Two thin brake wires leave a motor through a rubber bush, and something must grip that bush and seal it against a lug on the brake case.

Zero is the lug's front face; heights are above the motor's axis. The lug is 24 mm wide and 38 mm high, and a milled land at 30 mm runs forward from it. The bush stands upright, 5.5 mm across, with its centreline in the lug's face. The lug already has half of a 4.8 mm hole for it. Two M2.5 threads lie 8.5 mm to either side of the bush at 34 mm height, for screws 10 mm long with heads 2.1 mm high.

Another block starts 9.6 mm in front of the lug. The place is hot, and oil mist is likely. A tug on the wires should be held by the squeezed rubber. Volume is 3,000 a year.

It is a small visible block on a hot case, next to wiring, so I use PBT-GF30 V0. It is injection moulded and parted on its clamping face.

A half-round groove of 2.4 mm radius completes the lug's hole. Together they squeeze the bush from 5.5 to 4.8 mm, which seals it and grips the wires.

The block follows the lug's outline and is 6 mm thick. With the screw heads that makes 8.1 mm, 1.5 mm short of the block in front. Its foot stays 0.2 mm above the land, so the clamping face always seats first. The screws pass 2.9 mm holes and reach 4 mm into the lug.

Solid, the parts between groove and screws would sink. Two pockets, 1.8 mm wide and 4 mm deep, are cored from the clamping face and leave walls of about 1.4 mm and a 2 mm front. Draft is 1°, and the front's side and top edges are rounded by 0.6 mm.

The part in build123d (millimetres):

```python
"""Brake lead clamp."""

import math
from build123d import *

CLEAR = {2.5: 2.9, 3: 3.4, 4: 4.3, 5: 5.8}
FRAME_W = 60
LUG_W = 24
LUG_TOP = 38
LUG_EDGE = 2
CLAMP_L = 6
CLAMP_EDGE = 0.6
CLAMP_SCREW = 2.5
CLAMP_SCREW_AT = (8.5, 34)
PAD_Y = 30  # milled land under the clamp
BUSH_HOLE = 4.8
UP = (Align.CENTER, Align.CENTER, Align.MIN)


def R(radius):
    """Marks a profile's corner as rounded."""
    return radius


def corners(points):
    """The vertices (a, b, None) of a profile with its corners broken; an arc ends at (a, b, (its centre, its middle))."""
    out = []
    for before, here, after in zip(points[-1:] + points[:-1], points, points[1:] + points[:1]):
        p, size = Vector(*here[:2]), here[2] if len(here) > 2 else 0
        if not size:
            out.append((p.X, p.Y, None))
            continue
        u, v = (Vector(*before[:2]) - p).normalized(), (Vector(*after[:2]) - p).normalized()
        half = math.acos(u.dot(v)) / 2
        leg = size / math.tan(half) if size > 0 else -size
        centre = p + (u + v).normalized() * (size / math.sin(half))
        middle = centre - (u + v).normalized() * size
        arc = ((centre.X, centre.Y), (middle.X, middle.Y)) if size > 0 else None
        out += [((p + u * leg).X, (p + u * leg).Y, None), ((p + v * leg).X, (p + v * leg).Y, arc)]
    return out


def outline(points, plane=Plane.XY):
    """A sketch through points (a, b) or (a, b, R(...))."""
    path = corners(points)
    with BuildSketch(plane, mode=Mode.PRIVATE) as sketch:
        with BuildLine():
            for start, end in zip(path[-1:] + path[:-1], path):
                if end[2]:
                    ThreePointArc(start[:2], end[2][1], end[:2])
                elif math.dist(start[:2], end[:2]) > 1e-6:
                    Line(start[:2], end[:2])
        make_face()
    return sketch.sketch


def at(z):
    return Plane.XY.offset(z)


def pair(x, y):
    return [(x, y), (-x, y)]


def lug_outline(z, foot):
    """The section of the lug or its clamp, on the corners of half its foot."""
    half = [*foot, (LUG_W / 2 - 0.3, LUG_TOP, R(LUG_EDGE))]
    return outline(half + [(-x, *rest) for x, *rest in reversed(half)], at(z))


with BuildPart() as clamp:
    extrude(lug_outline(0, [(LUG_W / 2, PAD_Y + 0.2)]), CLAMP_L, dir=(0, 0, 1), taper=1)
    fillet(clamp.edges().group_by(Axis.Z)[-1].sort_by(Axis.Y)[1:], CLAMP_EDGE)
    with Locations(Rot(-90, 0, 0)):
        Cylinder(BUSH_HOLE / 2, FRAME_W, align=UP, mode=Mode.SUBTRACT)
    with Locations(*pair(*CLAMP_SCREW_AT)):
        Hole(CLEAR[CLAMP_SCREW] / 2)
    with BuildSketch(), Locations(*pair(CLAMP_SCREW_AT[0] - 3.8, CLAMP_SCREW_AT[1])):  # cored
        SlotOverall(5, 1.8, rotation=90)
    extrude(amount=CLAMP_L - 2, taper=1, mode=Mode.SUBTRACT)

result = clamp.part
```
